Toy robot, right leg: the half of the hollow thigh that faces the pelvis. Datum: hip axis and leg seam; "ahead" and "below" are from the axis, "deep" from the seam, in mm.

- Hip pin: 5 across; the thigh swings 10° each way on it.
- Pelvis face: 13.5 deep; a boss round the hip pin, 10 across, stands out to 13.2.
- A rocker couples both legs. Its fork, 7.2 wide, lies 14 below and 17.5 to 22.5 deep, behind a slot in the pelvis, 7.4 wide, whose ends stop the swing. It pushes with 16 N.
- A fixed stub of the pelvis, 6.3 across, enters the thigh 18 ahead, 7 below. It carries a link that hangs 2.6 to 5.6 deep and must not wander deeper.
- A plug, 7.8 high × 4, passes 8.8 ahead, 2 below.
- Shin: its top wall, 32 to 33.6 below, has an opening from 2.8 to 28.2 ahead, 9.65 deep. It must hold the thigh.
- Outer half: screw bosses 28.5 ahead, 17 below, and 7 ahead, 21 below.
- 100,000 a year.

Most of this half is openings and pivots in one wall, which a straight-opening mould forms at no extra cost. ABS with a 1.6 mm wall is tough enough for a leg.

The thigh is 13 mm deep and so clears the pelvis by 0.2. The hip pin turns in a 5.2 mm hole through a solid hub. An arc slot, 6.9 mm wide, lets the stub pass over 11° each way, a degree more than the swing. A rib stops 0.2 mm from the link and keeps it in its plane. The plug has a window of 8.8 × 5 mm.

A peg, 6.9 mm across at its tip, reaches 21.5 mm deep into the fork. It is cored to keep its wall even. At its root, 16 N × 6.5 mm gives about 3 MPa. Inside the thigh it goes on as a tube 7 mm across. One rib ties this to a screw post, and another, 1 mm thick, to the back wall.

A solid block to the back wall, 6.8 mm high, would leave 4.4 mm of ABS between the peg's core and the outside, nearly three walls thick, which would sink and slow the mould. The tube's own wall is 1.6 mm.

At the knee, a flange below the shin's wall holds the leg together. This half has the wells for the screw heads.

The model, in CadQuery:

```python
"""Right thigh inner, drawn in side view: the robot's y (backward) and z (up from the floor) lie along X and Y, and Z is the depth from the seam. The hip axis is at (1, 116)."""

import math
import cadquery as cq


def rect(x0, x1, y0, y1):
    return [(x0, y0), (x1, y0), (x1, y1), (x0, y1)]


def polar(r, degrees):
    return r * math.cos(math.radians(degrees)), r * math.sin(math.radians(degrees))


WALL, DRAFT = 1.6, 1.0
CORNER, SHUT_OFF = WALL / 2, 3.2  # the radius of hidden inside corners; the lean of an opening's edges, where cavity and core shut on each other
SCREW_CLEAR = 2.6
BOSS, WELL, WELL_POST, WEB, SPIGOT = 4.6, 5.2, 7.4, 1.6, 1.0
SEAT = SPIGOT + WEB  # from a seam to the head of its screw
LEG_X = 32
HIP, HIP_RANGE = (1, 116), 10
LINK_SHIFT = (-18, -7)  # the parallel link keeps the sole level
LINK_TOP = (HIP[0] + LINK_SHIFT[0], HIP[1] + LINK_SHIFT[1])
LINK_PLANE = (2.6, 5.6)
LINK_STUB = 6
HIP_PIN = 5
ROCKER_Z = 102
ROCKER_ARM = 13
ROCKER_PEG = 7
LEG_WIRE, LEG_WIRE_SLOT = (-7.8, 114), (5, 8.8)  # the plug of a foot passes it
THIGH_DEPTH, KNEE_Z = 13, 84
THIGH = [(-33, KNEE_Z + 0.1), (-34.5, 94, 20), (-34, 106, 20), (-30, 116.5, 8), (-18, 121, 10), (3, 124, 8), (10, 118, 6), (9, 108, 6), (6.5, 98, 6), (2.5, 92.5, 6), (2, KNEE_Z + 0.1)]
THIGH_STRAP = [(-35, 84.3), (-36.5, 91), (-35.7, 93.5), (-35.7, 96), (-37, 97.5), (-37, 103), (-35.2, 105), (-35, 109), (-34, 111), (-31.5, 117), (-28, 117), (-31, 105), (-31, 84.3)]
THIGH_BANDS = [rect(-40, 10, 89.5, 92), rect(-40, -9, 105.5, 108)]
THIGH_NECK, THIGH_NECK_DEPTH = (-27, -2), 9.5
THIGH_SCREWS = [(-27.5, 99), (-6, 95)]


def outline(points, inset=0.0, z=0.0, least=0.0):
    """A closed wire through corners (x, y) or (x, y, radius), moved in by inset. least: no corner is sharper than this radius."""
    if sum(a[0] * b[1] - b[0] * a[1] for a, b in zip(points, [*points[1:], points[0]])) < 0:
        points = points[::-1]
    spots = [cq.Vector(p[0], p[1], z) for p in points]
    ways = [(b - a).normalized() for a, b in zip(spots, [*spots[1:], spots[0]])]
    corners = []
    for k, point in enumerate(points):
        a, b = ways[k - 1], ways[k]
        turn = math.atan2(a.cross(b).z, a.dot(b))
        inward = cq.Vector(-a.y - b.y, a.x + b.x, 0).normalized()
        spot = spots[k] + inward * (inset / math.cos(turn / 2))
        radius = max(point[2] - math.copysign(1, turn) * inset, 0.3, least) if len(point) > 2 else least
        reach, rise = radius * abs(math.tan(turn / 2)), math.copysign(radius / math.cos(turn / 2) - radius, turn)
        corners.append((spot - a * reach, spot + inward * rise, spot + b * reach))
    edges = []
    for (start, middle, end), following in zip(corners, [*corners[1:], corners[0]]):
        if (end - start).Length > 1e-6:
            edges.append(cq.Edge.makeThreePointArc(start, middle, end))
        edges.append(cq.Edge.makeLine(end, following[0]))
    return cq.Wire.assembleEdges(edges)


def pad(points, z1, z0=0.0, w=0.0, bevel=0.0, draft=DRAFT):
    """A drafted prism that has this outline at z0 and narrows toward z1, with a bevel round its top. The room under a wide bevel has round corners."""
    way, slope = math.copysign(1, z1 - z0), math.tan(math.radians(draft))
    levels = [(-1 if w > 0 else 0, 0)]
    if bevel:
        levels.append((abs(z1 - z0) - bevel - 0.6 * w, 0))
    levels.append((abs(z1 - z0) - w, bevel - 0.4 * w if bevel else 0))
    room = w == WALL and bevel >= 1.5
    least = CORNER + 0.2 if room else 0
    wires = [outline(points, w + h * slope + edge, z0 + way * h, least) for h, edge in levels]
    solid = cq.Workplane(obj=cq.Solid.makeLoft(wires, True))
    if room:
        solid = (
            solid.edges()
            .filter(lambda e: abs(e.startPoint().z - e.endPoint().z) < 1e-4 and e.startPoint().z > z0)
            .fillet(CORNER)
        )
    return solid


def turned(profile, at=(0, 0)):
    """A solid of revolution about Z from corners (r, z)."""
    return cq.Workplane("XZ", origin=(*at, 0)).polyline(profile).close().revolve(360, (0, 0, 0), (0, 1, 0))


def post(at, d, z0, z1, draft=0.6, lead=0.0):
    """A round boss, peg or hole: d across at z1, wider toward z0 by its draft, with a lead-in at z1."""
    way, root = math.copysign(1, z1 - z0), d / 2 + abs(z1 - z0) * math.tan(math.radians(draft))
    tip = [(d / 2, z1 - way * lead), (d / 2 - lead, z1)] if lead else [(d / 2, z1)]
    return turned([(0, z0), (root, z0), *tip, (0, z1)], at)


def trough(points, z1, z0=0.0, w=0.0):
    """The way through a neck. The corners of its floor are round, and its sides lean, as the core runs out through it and shuts on the cavity."""
    return pad(points, z1, z0, w, draft=SHUT_OFF).faces(">Z").edges().fillet(CORNER)


def strip(a, b, width):
    """The outline of a band along the line from a to b."""
    k = width / 2 / math.dist(a, b)
    dx, dy = (b[0] - a[0]) * k, (b[1] - a[1]) * k
    return [(a[0] - dy, a[1] + dx), (b[0] - dy, b[1] + dx), (b[0] + dy, b[1] - dx), (a[0] + dy, a[1] - dx)]


def well(at, top=80):
    """What is cored out of the half that takes the heads."""
    slope = math.tan(math.radians(0.6))
    return turned(
        [
            (0, -2),
            (BOSS / 2 + 0.1, -2),
            (BOSS / 2 + 0.1, SPIGOT),
            (SCREW_CLEAR / 2, SPIGOT),
            (SCREW_CLEAR / 2, SEAT),
            (WELL / 2, SEAT),
            (WELL / 2 + (top - SEAT) * slope, top),
            (0, top),
        ],
        at,
    )


def arc_slot(at, d, about, degrees, z0, z1):
    """A slot for a peg d across that swings so far each way about a pivot."""
    r, angle = math.dist(at, about), math.degrees(math.atan2(at[1] - about[1], at[0] - about[0]))
    inner, outer = r - d / 2, r + d / 2
    first, last = angle - degrees, angle + degrees
    return (
        cq.Workplane("XY", origin=(*about, z0))
        .moveTo(*polar(outer, first))
        .threePointArc(polar(outer, angle), polar(outer, last))
        .tangentArcPoint(polar(inner, last), relative=False)
        .threePointArc(polar(inner, angle), polar(inner, first))
        .tangentArcPoint(polar(outer, first), relative=False)
        .close()
        .extrude(z1 - z0)
    )


def wire_slot(z0, z1):
    """The way of a foot's lead from thigh to pelvis."""
    return cq.Workplane("XY", origin=(*LEG_WIRE, z0)).rect(*LEG_WIRE_SLOT).extrude(z1 - z0).edges("|Z").fillet(1.2)


def thigh_form(w):
    y0, y1 = THIGH_NECK
    neck = rect(y0, y1, KNEE_Z - 4 - 2 * w, KNEE_Z + 5)
    form = pad(THIGH, THIGH_DEPTH, w=w, bevel=3)
    return form.union(trough(neck, THIGH_NECK_DEPTH, w=w) if w else pad(neck, THIGH_NECK_DEPTH, draft=SHUT_OFF))


def thigh_mouth():
    return trough(rect(THIGH_NECK[0] + WALL + 0.2, THIGH_NECK[1] - WALL - 0.2, 70, KNEE_Z + 4), THIGH_NECK_DEPTH - WALL - 0.1, -1)


def thigh_inner():
    y0, y1 = THIGH_NECK
    peg, tip = (HIP[0], ROCKER_Z), LEG_X - ROCKER_ARM + 2.5

    thigh = thigh_form(0)
    thigh = thigh.union(pad(rect(y0 - 2, y1 + 2, KNEE_Z - 4.2, KNEE_Z - WALL - 0.15), THIGH_NECK_DEPTH + 2))  # the flange that the shin closes round
    thigh = thigh.union(pad(THIGH_STRAP, 3.5))
    for band in THIGH_BANDS:
        thigh = thigh.union(pad(band, THIGH_DEPTH - 0.3).intersect(pad(THIGH, THIGH_DEPTH, w=-0.9, bevel=3)))
    thigh = thigh.union(post(peg, ROCKER_PEG - 0.1, THIGH_DEPTH - 5, tip, 0.5, lead=0.5))

    hub = post(HIP, HIP_PIN + 3.6, 20, 7)
    guide = pad(rect(LINK_TOP[0] - 4, LINK_TOP[0] + 4, 96, 97.7), LINK_PLANE[1] + 0.2, 20)
    root = [
        post(peg, ROCKER_PEG, 20, 6, 0.55),
        pad(rect(peg[0] + 2, peg[0] + 6, peg[1] - 0.6, peg[1] + 0.6), 6.5, 20, draft=0.55),
        pad(strip(peg, THIGH_SCREWS[1], 1.4), 6.5, 20, draft=0.55),
    ]  # a tube round the peg's core, and the ribs that tie it to the back wall and a screw
    well_posts = [post(at, WELL_POST, 80, -2) for at in THIGH_SCREWS]
    room = thigh_form(WALL)
    for solid in [hub, guide, *root, *well_posts]:
        room = room.cut(solid)
    thigh = thigh.cut(room)

    for at in THIGH_SCREWS:
        thigh = thigh.cut(well(at))
    return (
        thigh.cut(wire_slot(9, 20))
        .cut(post(peg, ROCKER_PEG - 3.4, 5, tip - WALL))
        .cut(arc_slot(LINK_TOP, LINK_STUB + 0.9, HIP, HIP_RANGE + 1, 9, 20))
        .cut(thigh_mouth())
        .cut(post(HIP, HIP_PIN + 0.2, 25, 6))
    )


result = thigh_inner()
```
